Please design the pad that holds a battery pack's circuit board to its cells while the two are wired together, before they go into the case. Two pads are used per pack.

Take the board's upper face as datum. The board is 58 × 56 mm. Above it lie three round cells, 21.6 mm in diameter, side by side at 21.8 mm pitch, with the middle one over the board's centre. Their lowest lines are 1.7 mm above the datum and run along the 56 mm side. The pads sit near the two edges that cross the cells, centred 25.5 mm from the middle, and must not overhang the board. Components fill the area between them.

Board and connector weigh about 10 g. Once in the case, the board rests on posts. Yearly need: 1,600.

The pad has to grip three round cells that touch it only along lines, so it must be soft and sticky on both faces. Double-sided foam tape does that, and a steel-rule die cuts it.

At 2 mm thick it is squeezed by 0.3 mm in the 1.7 mm gap. Each cell then sinks in over a width of about 2 × √(2 × 10.8 × 0.3) = 5 mm. The outer cells' lines lie 21.8 mm from the middle, so their contact reaches to 24.4 mm. A length of 50 mm covers it and stays inside the 58 mm board.

The width is 4 mm. Centred at 25.5 mm, the pad ends 0.5 mm inside the board's edge and takes little room from the components. Two pads touch the cells over roughly 120 mm², ample for 10 g. The 1 mm corners are less likely to peel than sharp ones.

The model, in CadQuery:

```python
"""Board pad. Foam tape that holds the board to the cells, so that both are wired before they go into the case."""

import cadquery as cq

BOARD_PAD = (50, 4, 2)

result = (
    cq.Workplane("XY")
    .box(*BOARD_PAD, centered=(True, True, False))
    .edges("|Z")
    .fillet(1)
)
```
